One nut clamps four pieces on the motor shaft of our robot joint: encoder hub, bearing, spacer and rotor. A key and a flat carry the torque, so the nut only has to press, but it must come off with hand tools when a dealer renews the brake.

The shaft's thread is M28 x 1 and ends at z 62.6, in mm from the mounting face, rearward positive. Its end has a 0.5 chamfer, and the flat, 13 from the axis, runs along the whole thread. The hub's face lies at z 59.6, in a recess 47 across, with a 28.2 hole. Behind, another hub turns at a different speed; its front can come as near as z 63.0. It carries a magnet ring, 29 to 44.5 across, that begins at z 65, and the field must not be disturbed.

The shaft turns at 3,025 rpm. We build 400 joints a year.

There are only 3.4 mm between the hub and the nearest moving piece, so the nut is 3 thick and ends level with the shaft. That gives three turns of M28 x 1, but the shaft's chamfer takes half a turn and the flat 12% of the rest, so about 2.2 turns carry.

A hexagon would be awkward to grip inside a 47 recess. The nut is round, 40 across, with two 3 mm holes on a 34.5 circle for a pin spanner used from behind. They leave 1.75 of metal to the thread and 1.25 to the rim.

Stainless 303 is nearly non-magnetic, which matters 2.4 mm from an encoder's magnet ring. It also needs no coating on a fine thread.

The clamping face and the thread are cut in one chucking, so the nut presses squarely and doesn't bend the shaft. Then it is parted off, faced and drilled. Threadlocker of a grade that hand tools undo keeps it in place.

The part in CadQuery (millimetres):

```python
"""Sleeve nut."""

import cadquery as cq

LEAD_IN = 0.3
NUT_PINS = (34.5, 2, 90)  # for a pin spanner
NUT_Z = 59.6
SLEEVE_REAR_Z = 62.6
SLEEVE_M = 28
NUT_D, PIN_HOLE_D = 40, 3

pin_circle_d, pin_count, first_angle = NUT_PINS

nut = (
    cq.Workplane("XY", origin=(0, 0, NUT_Z))
    .circle(NUT_D / 2)
    .extrude(SLEEVE_REAR_Z - NUT_Z)
    .faces("<Z or >Z")
    .edges()
    .chamfer(LEAD_IN)
    .faces(">Z")
    .workplane(origin=(0, 0, 0))
    .hole(SLEEVE_M)
    .faces(">Z")
    .workplane(origin=(0, 0, 0))
    .polarArray(pin_circle_d / 2, first_angle, 360, pin_count)
    .hole(PIN_HOLE_D)
)

result = nut
```
